This part turns a stream of pesticide into drops by spinning.

- Datum: the motor's axis, at the underside of a fixed feed dish; z down.
- Shaft: 5 mm, with a flat 2 mm from the axis. It ends at z = 1, with an M3 thread in its end; the flat starts 8 mm above the dish's underside.
- The dish has an 11.6 mm hole round the shaft. Six jets of 2.4 mm, on a 9 mm radius, send down 8 L/min.
- A fixed shroud covers the part from above; its rim is at z = 2 and 87 mm across inside.
- Speed: up to 12,000 rpm, to vary the droplet size. Peak torque 0.2 N m; the motor is rated for 0.09 N m.
- It must come off in the field with one screw, for cleaning.
- It should run true without balancing.
- 1,200 a year.

Drops get finer as the rim runs faster. At 44 mm across and 12,000 rpm the rim moves at 27.6 m/s. The spin stresses a plastic disc by only about 1 MPa, so metal isn't needed. Acetal takes up little water, keeps its shape and wipes clean.

The plate is 3 mm thick, with its face 4 mm below the dish. The jets land at 9 mm radius, on plain surface near the hub. From 13 mm out, 24 vanes carry the liquid round with the disc and share it evenly along the rim. They are 2 mm high, which leaves 2 mm under the dish.

The motor's torque sets the diameter. To bring 8 L/min, or 0.133 kg/s of water, to the rim's speed takes 0.133 x 27.6 x 0.022 = 0.081 N m, and the motor is rated for 0.09, so it can hold full flow and full speed together. The tenth to spare is for the drag of the air and for mixes heavier than water. A disc 62 mm across would reach 39 m/s and make finer drops, but it would take 0.133 x 39 x 0.031 = 0.16 N m, nearly twice the motor's rating.

The hub, 10.4 mm across, reaches up through the dish's hole. It fits the shaft and its flat for 8 mm, so the flat carries the torque, and one M3 screw from below only holds the disc on.

It is injection-moulded. Flat, bore and vanes are formed in one half of the mould, which keeps the vanes concentric with the shaft.

The part in CadQuery (millimetres):

```python
"""Spray disc. Liquid lands round its hub, runs out between the vanes and leaves the rim as drops.
Here z points up; the motor's axis is at x = 5, y = 0, and the dish's underside, the brief's datum, at z = -284."""

import math

import cadquery as cq

NOZZLE_X = 5
SPRAY_SHAFT = 5
DISC_D, DISC_FACE, DISC_FLOOR, DISC_HUB, DISC_VANES = 44, -288, -291, -277, 24  # a wider disc overloads the motor at full flow and speed


def shaft_flat(z, clear=0):
    radius, flat = SPRAY_SHAFT / 2 + clear, 2 + clear
    half = math.sqrt(radius**2 - flat**2)
    return (
        cq.Workplane("XY", origin=(NOZZLE_X, 0, z))
        .moveTo(flat, -half)
        .threePointArc((-radius, 0), (flat, half))
        .close()
    )


r = DISC_D / 2
disc = (
    cq.Workplane("XZ", origin=(NOZZLE_X, 0, 0))
    .polyline([(1.7, DISC_FLOOR), (r - 3, DISC_FLOOR), (r, DISC_FACE - 0.6), (r, DISC_FACE), (5.2, DISC_FACE), (5, DISC_HUB), (1.7, DISC_HUB)])
    .close()
    .revolve(360, (0, 0, 0), (0, 1, 0))
)
vanes = (
    cq.Workplane("XY", origin=(NOZZLE_X, 0, DISC_FACE))
    .polarArray(r - 4.75, 0, 360, DISC_VANES)
    .rect(8.5, 1.2)  # they start outside the jets
    .extrude(2, taper=3)
)
disc = disc.union(vanes).cut(shaft_flat(DISC_HUB, 0.03).extrude(-8))

result = disc
```
